Air above the lifter's piston breathes through a small valve, and this is its cap. It keeps a loose disc in place and leads the air out sideways, away from falling dirt.

Datum: the seat face on the valve's body, axis upright. The body is 54 mm across, with an M36 x 1.5 thread that ends 10 mm above the seat. The disc is 20 mm across and 6 mm thick, with three lobes 5 mm wide that reach to radius 13.5. At rest its top is 8 mm above the seat. Rising air must lift it a few millimetres against the cap and then pass round it. Returning air goes through the disc's own 10 mm hole.

There is 60 mm of free height and 40 mm of radius before the gauge and guard get in the way. The cap should come off by hand for cleaning. 200 a year.

Hand-tight, rust-free and round: 6061-T6 bar, turned and threaded inside, then milled and drilled.

The shoulder above the thread matters most. It lies 13.5 mm above the seat, so the disc rises 5.5 mm. The room over it is 24 mm across: wider than the disc, so air gets past, but narrower than the 27 mm across the lobes, so the disc stops there. The gap round the disc, less the lobes, is about 108 mm². Rising air also uses the disc's hole, 79 mm², so it has about 187 mm² in all.

Two side holes, 14 and 6 mm, open from that room at 22 mm height. Together they have 182 mm², slightly less than the way past the disc, so they throttle rising air about as much as the disc does. Returning air is held back mainly by the disc's hole. The top is closed against dirt.

The cap is 54 mm across, like the body, and 44 mm high with an 11 mm bevel. One quarter is left square, with an 8 mm corner radius. Below it runs a 6 mm round band to grip.

CAD program (FreeCAD, mm):

```python
"""Air valve cap."""

import math
import FreeCAD as App
import Part
from FreeCAD import Vector

FINE = 1.5  # pitch of the air valve's threads
EDGE = 0.5
AIR_D = 54
AIR_THREAD = (36, 10)
AIR_CAP_H = 44
AIR_CAP_BEVEL = 11
AIR_PORT = (14, 22)
AIR_CORNER_R, AIR_CORNER_Z = 8, 6  # one quarter of the cap is square; below it a round band is left to grip it by


def polar(r, angle):
    return r * math.cos(math.radians(angle)), r * math.sin(math.radians(angle))


AIR_CAP_THREAD, AIR_CAP_ROOM, AIR_CAP_HOLES = 11, (24, 32), ((AIR_PORT[0], -35), (6, -105))

(room, high), r, shoulder = AIR_CAP_ROOM, AIR_D / 2, AIR_CAP_H - AIR_CAP_BEVEL
p = Part.makeCone(r - EDGE, r, EDGE).multiFuse([
    Part.makeCylinder(r, shoulder - EDGE, Vector(0, 0, EDGE)),
    Part.makeCone(r, r - AIR_CAP_BEVEL, AIR_CAP_BEVEL, Vector(0, 0, shoulder)),
]).removeSplitter()

corner = Part.makeBox(r, r, shoulder - AIR_CORNER_Z, Vector(-r, -r, AIR_CORNER_Z))
corner = corner.makeFillet(AIR_CORNER_R, [e for e in corner.Edges
                                          if e.CenterOfMass.x < -r + 0.01 and e.CenterOfMass.y < -r + 0.01])
p = p.fuse(corner).removeSplitter()

p = p.cut(Part.makeCylinder(room / 2, high))
p = p.cut(Part.makeCylinder((AIR_THREAD[0] - FINE) / 2, AIR_CAP_THREAD + 2.5))
p = p.cut(Part.makeCylinder(AIR_THREAD[0] / 2, AIR_CAP_THREAD))

for d, angle in AIR_CAP_HOLES:
    p = p.cut(Part.makeCylinder(d / 2, r - 2, Vector(*polar(r + 3, angle), AIR_PORT[1]), Vector(*polar(-1, angle), 0)))

result = p.removeSplitter()
Part.show(result)
```
